A hydraulic hammer hangs in a protective housing made of two halves that meet down the front. This is the right half. 60 a year.

Datum: the housing's top edge and the tool's axis.
- Damping sleeves bear inside, 120 mm to the side of the axis and 140 mm in front of it, with 30 mm corner radii.
- A nose plate closes the bottom, 1,345 mm down.
- Valve and accumulator stand out behind the hammer, up to 277 mm from the axis, between 325 and 745 mm down.
- A back plate fits between the halves. It starts 515 mm down, with its outer face 295 mm behind the axis. From about 855 mm down it is 150 mm behind.
- Two 16 mm lock pins, 1,150 mm down and 85 mm before and behind the axis, are driven in and out from the side.
- A rubber plug closes a 60 mm hole, 180 mm down and 180 mm behind the axis.
- Two hose ends screw into the valve's rear face, 397 and 473 mm down. Their hexagons, 195 to 225 mm behind the axis, take a spanner from the side.

Rocks hit it, and raking puts 20 kN sideways on the tool's point.

One plate with one long bend makes both the side and half of the front, so the seam between the halves lies on the front's centreline, away from the corners. S355 of 10 mm takes the knocks and can still be laser-cut and pressed. The inner bend radius is 30 mm, to match the sleeves.

The rear edge follows what is inside. At the top it stands 300 mm behind the axis, which covers valve, accumulator and back plate. Between about 695 and 870 mm down it steps in through generous curves to 175 mm, so the lower end stays slim among the rocks. Over the last 125 mm it flares to 205 mm at the nose plate. It always stands a little proud of the back plate, which leaves a ledge for the weld.

Two 32 mm holes let a drift through to the lock pins. A 60 mm hole, a 140 × 56 mm slot and a 16 mm hole are cut with the outline.

The part in FreeCAD (millimetres):

```python
"""Right shell.

x (u in the comments) runs down from the pin on which the hammer hangs: the housing's top edge is at x = 220.
y (v) runs forward: the tool's axis is at y = 190. The halves meet at z = 0, and this one lies at +z.
"""

import math
import FreeCAD as App
import Part
from FreeCAD import Vector

PLATE = 20  # thickness of the bracket's plate, and of the housing's flange under it
BRACKET_U = 180
AXIS_V = 190  # the tool's axis
FLANGE_U = BRACKET_U + PLATE
SHELL_T, SHELL_R, SHELL_W, SHELL_FRONT = 10, 30, 260, 340
SHELL_U = (FLANGE_U + PLATE, 1565)
SHELL_REAR, SHELL_WAIST, SHELL_STEP, SHELL_FLARE = -110, 15, (915, 1090), (1440, -15)  # the flare begins at u, and ends at v
PLUG_AT, PLUG_D, SHELL_SLOT = (400, 10), 60, (640, -15, 140, 56)
LOCK_U, LOCK_X, NOSE_HOLE_D = 1370, 85, 32  # the lock pins are driven through these holes
NOSE_HOLES = [(LOCK_U, AXIS_V + k * LOCK_X) for k in (-1, 1)]
SIDE_HOLE = (1000, 150, 16)  # u, v, diameter


def tangent(a, b):
    """The direction of the outward normal of the line that runs from circle a to circle b, each (x, y, r)."""
    return math.atan2(b[1] - a[1], b[0] - a[0]) - math.acos((a[2] - b[2]) / math.dist(a[:2], b[:2]))


def outline(*nodes):
    """A face inside a band laid anticlockwise round circles (x, y, r); r < 0 is a hollow, and (x, y) a sharp corner."""
    nodes = [(*n, 0)[:3] for n in nodes]
    normals = [tangent(a, b) for a, b in zip(nodes, nodes[1:] + nodes[:1])]

    def on(node, angle):
        return Vector(node[0] + node[2] * math.cos(angle), node[1] + node[2] * math.sin(angle), 0)

    edges = []
    for k, node in enumerate(nodes):
        before, after = normals[k - 1], normals[k]
        if node[2]:
            turn = (after - before) % math.tau if node[2] > 0 else -((before - after) % math.tau)
            edges.append(Part.Arc(on(node, before), on(node, before + turn / 2), on(node, after)).toShape())
        edges.append(Part.LineSegment(on(node, after), on(nodes[(k + 1) % len(nodes)], after)).toShape())
    return Part.Face(Part.Wire(edges))


SHELL_BEND_V = SHELL_FRONT - SHELL_R - SHELL_T


def shell_side(front=SHELL_BEND_V):
    face = outline((SHELL_U[0], SHELL_REAR), (SHELL_STEP[0], SHELL_REAR + 80, 80), (SHELL_STEP[1], SHELL_WAIST - 60, -60), (SHELL_FLARE[0], SHELL_WAIST - 60, -60),
                   (SHELL_U[1], SHELL_FLARE[1]), (SHELL_U[1], front), (SHELL_U[0], front))
    side = face.extrude(Vector(0, 0, SHELL_T))

    holes = [SIDE_HOLE, (*PLUG_AT, PLUG_D)] + [(u, v, NOSE_HOLE_D) for u, v in NOSE_HOLES]
    tools = [Part.makeCylinder(d / 2, SHELL_T + 2, Vector(u, v, -1)) for u, v, d in holes]

    u, v, length, width = SHELL_SLOT
    r = width / 2
    a = length / 2 - r
    slot = Part.Wire([
        Part.LineSegment(Vector(u - a, v - r, -1), Vector(u + a, v - r, -1)).toShape(),
        Part.Arc(Vector(u + a, v - r, -1), Vector(u + a + r, v, -1), Vector(u + a, v + r, -1)).toShape(),
        Part.LineSegment(Vector(u + a, v + r, -1), Vector(u - a, v + r, -1)).toShape(),
        Part.Arc(Vector(u - a, v + r, -1), Vector(u - a - r, v, -1), Vector(u - a, v - r, -1)).toShape(),
    ])
    tools.append(Part.Face(slot).extrude(Vector(0, 0, SHELL_T + 2)))
    return side.cut(tools)


def shell_front():
    """The bend and the front wall, down to the plane where the halves meet."""
    bend_z = SHELL_W / 2 - SHELL_R - SHELL_T

    def at(v, z):
        return Vector(SHELL_U[0], v, z)

    def on(r, angle):
        angle = math.radians(angle)
        return at(SHELL_BEND_V + r * math.cos(angle), bend_z + r * math.sin(angle))

    outer, inner = SHELL_R + SHELL_T, SHELL_R
    profile = Part.Wire([
        Part.Arc(on(outer, 90), on(outer, 45), on(outer, 0)).toShape(),
        Part.LineSegment(on(outer, 0), at(SHELL_FRONT, 0)).toShape(),
        Part.LineSegment(at(SHELL_FRONT, 0), at(SHELL_FRONT - SHELL_T, 0)).toShape(),
        Part.LineSegment(at(SHELL_FRONT - SHELL_T, 0), on(inner, 0)).toShape(),
        Part.Arc(on(inner, 0), on(inner, 45), on(inner, 90)).toShape(),
        Part.LineSegment(on(inner, 90), on(outer, 90)).toShape(),
    ])
    return Part.Face(profile).extrude(Vector(SHELL_U[1] - SHELL_U[0], 0, 0))


side = shell_side().translated(Vector(0, 0, SHELL_W / 2 - SHELL_T))
result = shell_front().fuse(side).removeSplitter()
Part.show(result)
```
